In a walking distance meter, this rotor links the wheel's gear to the first number drum. Its axis is a Ø2 steel shaft; z runs along it, in mm, from the drum's inner end.

- Wheel's gear: 24 teeth, module 0.75, shift −0.25, acetal, z 32.6 to 36.1, axis 13.5 away.
- Drum's gear: 40 teeth, module 0.5, shift −0.2, acetal, z 7.8 to 10.2, axis 12.6 away, on the same side. The drum's Ø20 rim fills z 3.6 to 7.8 beside it.
- The drum must turn exactly once for two turns of the wheel.
- A support arm ends at z 6.15, and a wall begins at z 37. The part runs free between them.
- From z 12.5 to 31.9 the underside of the handle's socket lies 4.0 above the axis.
- At each reset the shaft swings both meshes apart and back, so the teeth must find their gaps unaided.
- Torque is only the counter's friction.

Make 100,000 a year.

Two to one comes from 24:12 and 10:40, so the part has 12 coarse teeth at one end and 10 fine ones at the other. The handle's socket leaves only 4.0 mm of radius between them, too little for the coarse teeth. A shank of 6.5 to 6.9 mm diameter joins the two.

PA6 runs well against acetal gears, and moulds both sets of teeth with the shank in one piece. The coarse teeth lie in one half of the tool, the fine teeth and shank in the other.

Every tooth ends in a point, so it slips into a gap when the shaft swings back. The fine teeth span z 8.4 to 11.2 and the coarse ones z 32.6 to 36.3, which allows for float lengthwise.

A bore 30 mm long and 2 mm wide needs draft. Two pins meet inside it: the bore is 2.15 mm at its waist and about 2.34 at either mouth.

The part in CadQuery (millimetres):

```python
"""Input pinion. Reaches under the handle's socket, from the tenths drum to the axle's gear. Its coarse teeth find their mesh first."""

from math import acos, cos, degrees, pi, radians, sin, tan
import cadquery as cq

WALL = 2.2
RIGHT = -22.5
WALL_L = -118.3
PLAY = 0.2
GEAR_X = -40.6
GEAR_W = 3.5
CLIP_T = 0.7
CLIP_X = GEAR_X + GEAR_W + PLAY / 2
BUSH_X = (CLIP_X + CLIP_T + PLAY / 2, RIGHT - WALL - 0.5)  # inner faces of the two walls that clamp the bush of the wheel's axle; this part ends 0.5 short of the first
INPUT_GEAR = (12, 0.75, 0.25, 1.5)
FINE_GEAR = (10, 0.5, 0.4, 1.55)
PRESSURE, ADDENDUM, BACKLASH, TIP_LAND = radians(20), 0.9, 0.07, 0.08
DRUMS = 5
PITCH = 11.2
FACE = 3.6
GEAR = 7.8
HEART = 9.5
WIDER = 0.7
SIDE = 0.6  # from the drum's rim to the fine teeth: drum and support arm float 0.2 or so each way, and this part 0.15 toward the arm
DRUM_GAP = 0.3  # from the row of drums to each wall, whose draft takes a third of it
DRUM_X = [WALL_L + DRUM_GAP + PITCH * k for k in reversed(range(DRUMS))]  # tenths first
SHAFT_D = 2
INPUT_BORE = 2.15  # at its waist
ARM_T = 3
ARM_FROM = FACE - SIDE + 0.15
PINION_FROM = ARM_FROM + ARM_T + 0.15


def polar(r, angle):
    return r * cos(radians(angle)), r * sin(radians(angle))


def rise(length, angle=0.5):
    """What a drafted face gains over its length."""
    return length * tan(radians(angle))


def post(x, y, d, root, tip, angle=0.5):
    """A drafted boss or core pin, d across at its tip."""
    length = abs(tip - root)
    return cq.Solid.makeCone(d / 2 + rise(length, angle), d / 2, length, cq.Vector(x, y, root), cq.Vector(0, 0, tip - root))


def spaced(count, first):
    return [first + 360 * k / count for k in range(count)]


def gear(size, first, z, width):
    """Involute teeth, the first at that angle. Each ends in a point, so that it finds a gap when the shaft swings back."""
    teeth, module, shift, depth = size
    root, top = (module * (teeth / 2 + shift + height) for height in (-depth, ADDENDUM))
    base, involute = module * teeth / 2 * cos(PRESSURE), lambda a: tan(a) - a
    half = lambda r: degrees((pi / 2 + 2 * shift * tan(PRESSURE) - BACKLASH / module) / teeth + involute(PRESSURE) - involute(acos(base / r)))
    foot = polar(root - 0.1, half(base))
    start, middle, end = [polar(r, half(r)) for r in (base, (base + top) / 2, top)]
    point = sum(end) - TIP_LAND / 2
    plane = cq.Workplane("XY", origin=(0, 0, z))
    tooth = (
        plane.moveTo(root - 0.3, 0)
        .lineTo(*foot)
        .lineTo(*start)
        .threePointArc(middle, end)
        .lineTo(point, TIP_LAND / 2)
        .lineTo(point, -TIP_LAND / 2)
        .lineTo(end[0], -end[1])
        .threePointArc((middle[0], -middle[1]), (start[0], -start[1]))
        .lineTo(foot[0], -foot[1])
        .close()
        .extrude(width)
    )
    wheel = plane.circle(root).extrude(width)
    for a in spaced(teeth, first):
        wheel = wheel.union(tooth.rotate((0, 0, 0), (0, 0, 1), a))
    return wheel


shank, head, end = HEART + WIDER + 1, GEAR_X - DRUM_X[0], BUSH_X[0] - DRUM_X[0] - 0.5
result = (
    cq.Workplane(obj=post(0, 0, SHAFT_D + 1.8, GEAR + SIDE, PINION_FROM))
    .union(gear(FINE_GEAR, 90 + 180 / FINE_GEAR[0], GEAR + SIDE, shank - GEAR - SIDE))
    .union(post(0, 0, 6.5, head, shank))
    .union(gear(INPUT_GEAR, 90, head, end - PLAY - head))
    .union(post(0, 0, SHAFT_D + 3, head, end))
    .cut(cq.Workplane("XY").circle(INPUT_BORE / 2).extrude(end))
)
for mouth, way in ((PINION_FROM, 11), (end, -11)):  # drafted from both ends
    result = result.cut(post(0, 0, INPUT_BORE, mouth, mouth + way))
```
